Inside a hollow guide, this part carries four 35 mm track rollers and links them to a plate outside. Take x along the guide from the carriage's middle, y rearward and z up from the guide's centre. The rollers lie in front of y 0, with 1 mm shims behind them, and run on shafts at z ±38; their bore is 12 mm, and it is 20.65 mm from a roller's axis to its shaft's. Two must be adjustable from behind. The guide's rear mouth is 59 mm high and ends at y 40. The outer plate seats at y 50, with M5 screws at x ±20 and ±57, z ±32, and dowels at x 0. Belt holders fill the space behind y 18 beyond x ±65. End wipers fasten with M4 at y 9, z ±20; without them there is room for 315 mm of length. The stop's offset thrust twists the carriage about z with 308 N m. The yearly need is 150.

The twist decides the layout: the further apart the rollers, the less each carries. A 308 mm long bar takes the fixed pair at x ±135, and over 270 mm they see 1,140 N each. The adjustable pair sits at ±45, in reamed 10 mm holes for eccentric pins, with 19 mm pockets behind for their nuts.

The bar ends at y 17.5, just in front of the belt holders. Between them a solid neck, 128 × 57 mm, passes the mouth with 1 mm above and below. Behind the guide it grows to 75 mm high, to hold the screws at z ±32. The outermost of the eight M5 screws sees about 308,000 × 57 / 14,600 = 1,200 N from the twist.

It is milled from 6061 bar and anodised black. One piece leaves no joint between rollers and neck to shift.

CAD program (CadQuery, mm):

```python
"""Carriage body. A bar with the rollers on its front, and a solid neck that carries the back plate outside the guide."""

import math
import cadquery as cq

SHAFT_Z = 38
DOWEL_D = 4
DOWEL_FIT = 0.03
LEAD_IN = 0.5
BODY_L, BODY_H, BODY_FRONT, BODY_BACK = 308, 57, 1, 17.5
NECK_L, NECK_H, NECK_BACK, NECK_SCREWS, NECK_Z = 128, 75, 50, (-57, -20, 20, 57), 32  # the neck comes out through the mouth, and widens behind it
BACK_Y = 42
ROLLER_BORE = 12
ROLLER_REACH = 20.65
ROLLER_X = 135
ECCENTRIC_X = 45
PRELOAD = 0.03
ROLLER_Z = SHAFT_Z - ROLLER_REACH + PRELOAD
PIN_PILOT = 5
PIN_SHANK = 10
NUT_FLOOR = 17
NUT_ROOM = 19
WIPER_SCREW = (9, 20)


def turned(points):
    """A solid of revolution about z through (diameter, z)."""
    profile = cq.Workplane("XZ").polyline([(d / 2, z) for d, z in points]).close()
    return profile.revolve(360, (0, 0, 0), (0, 1, 0)).val()


def point(d):
    """Length of the drill's point."""
    return d / 2 * math.tan(math.radians(20))


front = cq.Workplane("XZ", origin=(0, BODY_FRONT, 0))  # local axes: x, z
back = cq.Workplane("ZX", origin=(0, NECK_BACK, 0))  # local axes: z, x

part = (
    cq.Workplane("ZX", origin=(0, BODY_FRONT, 0)).rect(BODY_H, BODY_L).extrude(BODY_BACK - BODY_FRONT)
    .union(cq.Workplane("ZX", origin=(0, BODY_BACK, 0)).rect(BODY_H, NECK_L).extrude(BACK_Y - BODY_BACK))
    .union(cq.Workplane("ZX", origin=(0, BACK_Y, 0)).rect(NECK_H, NECK_L).extrude(NECK_BACK - BACK_Y))
)

# room for the eccentrics' nuts, and the reamed holes for their shanks
eccentrics = [(-ECCENTRIC_X, ROLLER_Z), (ECCENTRIC_X, ROLLER_Z)]
part = (
    part.copyWorkplane(back).pushPoints([(z, x) for x, z in eccentrics]).hole(NUT_ROOM, NECK_BACK - NUT_FLOOR)
    .copyWorkplane(front).pushPoints(eccentrics).cskHole(PIN_SHANK, PIN_SHANK + 2 * LEAD_IN, 90)
)

# fixed rollers: a reamed pilot with a lead-in, and an M8 thread through its floor
rollers = [(-ROLLER_X, -ROLLER_Z), (ROLLER_X, -ROLLER_Z)]
pilot_core, pilot_deep = ROLLER_BORE - 0.2, PIN_PILOT + 1.5
pilot = turned([
    (0, 0),
    (ROLLER_BORE + 2 * LEAD_IN, 0),
    (ROLLER_BORE, -LEAD_IN),
    (ROLLER_BORE, -PIN_PILOT),
    (pilot_core, -PIN_PILOT),
    (pilot_core, -pilot_deep),
    (0, -pilot_deep - point(pilot_core)),
])
part = (
    part.copyWorkplane(front).pushPoints(rollers).cutEach(lambda loc: pilot.moved(loc), True)
    .copyWorkplane(front).pushPoints(rollers).hole(8)
)

# back plate: M5 threads and reamed dowel holes
part = (
    part.copyWorkplane(back).pushPoints([(z, x) for x in NECK_SCREWS for z in (-NECK_Z, NECK_Z)]).hole(5)
    .copyWorkplane(back).pushPoints([(-NECK_Z, 0), (NECK_Z, 0)])
    .cskHole(DOWEL_D - DOWEL_FIT, DOWEL_D + 2 * LEAD_IN, 90)
)

# wipers: blind M4 threads in both ends
wiper_core, wiper_deep = 3.3, 10 + 3 * 0.7
wiper_thread = turned([
    (0, 0),
    (4, 0),
    (4, -10),
    (wiper_core, -10),
    (wiper_core, -wiper_deep),
    (0, -wiper_deep - point(wiper_core)),
])
for side in (-1, 1):
    end = cq.Workplane(cq.Plane((side * BODY_L / 2, WIPER_SCREW[0], 0), (0, 1, 0), (side, 0, 0)))
    part = (
        part.copyWorkplane(end).pushPoints([(0, -WIPER_SCREW[1]), (0, WIPER_SCREW[1])])
        .cutEach(lambda loc: wiper_thread.moved(loc), True)
    )

result = part
```
